- Leads cooling air through the right cheek (seen from ahead) of a drone's nose to its electronics, and carries a grille.
- Datum: the cheek's inner face; x runs aft along it, y up, z outward. Its flat ends at about x −0.5, where the nose's side turns 30° outward.
- The hull's opening has corners (5,−9), (1,−93), (122,−92), (183,−9), each rounded by 7. The intake sits behind it.
- The grille is a flat 0.8 mm aluminium plate with corners (9,−16), (6,−86), (118,−84), (132,−20), at the inner end.
- Leads lie beyond z −40. A shelf's side, from y −70 down, runs slantwise past the front of the inner end, from x −8, z −17 to x 7, z −40.
- No load but air and handling. Sun, spray and 40 °C.
- 500 a year.

I need a thin duct with a flange to glue and a seat for the grille, in one piece. ASA suits the sun, and injection moulding gives both faces their shape without trimming.

The flange is 1.1 mm thick and reaches about 5 mm past the hull's opening all round, which is the bonding land. Only along the front edge is the land less: the cheek's flat ends there, and leaves 5 mm at the top but about 2 mm at the foot. Behind the flange a funnel narrows from the large opening to the grille's outline at 32 mm depth, clear of the leads and, by only about 2 mm, of the shelf's side. All its walls lean inward, by 7° at the least, so the core pulls out of the mouth without slides.

The inner end is a 1.1 mm floor with a window 4 mm inside the grille's outline. That lip gives the grille a flat seat all round. The window still leaves about 65 cm² ahead of the grille, roughly half of the mouth.

CAD program (build123d, mm):

```python
"""Intake right. Bonded behind the cheek; z = 0 is the face of its flange."""

from build123d import *

def outline(corners, plane=Plane.XY):
    """A sketch from corners (x, y), or (x, y, radius) where one is rounded."""
    points = [c[:2] for c in corners]
    clockwise = sum(x0 * y1 - x1 * y0 for (x0, y0), (x1, y1) in zip(points, points[1:] + points[:1])) < 0
    with BuildSketch(plane) as sketch:
        Polygon(*(points[::-1] if clockwise else points), align=None)
        for x, y, radius in [c for c in corners if len(c) == 3]:
            fillet(sketch.vertices().sort_by_distance((x, y, 0))[0], radius)
    return sketch.sketch


def rounded(corners, radius):
    return [(x, y, radius) for x, y in corners]


def prism(corners, z0, z1, draft=0.0, plane=Plane.XY):
    """An outline drawn at z0 and extruded to z1, narrowing by the draft angle."""
    face = outline(corners, plane.offset(z0)).face()
    with BuildPart() as body:
        extrude(face if face.normal_at().dot(plane.z_dir) * (z1 - z0) > 0 else -face, amount=abs(z1 - z0), taper=draft)
    return body.part


INTAKE_MOUTH = rounded([(5, -9), (1, -93), (122, -92), (183, -9)], 7)  # on the cheek
INTAKE_RIM = rounded([(0, -4), (-4, -98), (125, -97), (193, -4)], 9)
INTAKE_THROAT = rounded([(9, -16), (6, -86), (118, -84), (132, -20)], 6)
INTAKE_DEPTH, INTAKE_WALL, INTAKE_LIP = 32, 1.1, 4


def funnel(wall, top, bottom):
    """The passage of an intake between two depths; with a wall, its outside."""
    sections = []
    for corners, z in ((INTAKE_MOUTH, top), (INTAKE_THROAT, bottom)):
        section = outline(corners, Plane.XY.offset(z))
        sections.append(Face(section.wire().offset_2d(wall)) if wall else section.face())
    with BuildPart() as passage:
        loft(sections, ruled=True)
    return passage.part


def intake_forms():
    """The flange and the funnel's outside; then the passage and the window in its floor."""
    throat = Face(outline(INTAKE_THROAT, Plane.XY.offset(-INTAKE_DEPTH)).wire().offset_2d(-INTAKE_LIP))
    return ([prism(INTAKE_RIM, -INTAKE_WALL, 0), funnel(1.3 * INTAKE_WALL, -INTAKE_WALL, -INTAKE_DEPTH)],
            [funnel(0, 0, INTAKE_WALL - INTAKE_DEPTH), Solid.extrude(throat, (0, 0, INTAKE_WALL))])


outer, passage = intake_forms()
with BuildPart() as intake:
    add(outer)
    add(passage, mode=Mode.SUBTRACT)

result = intake.part
```
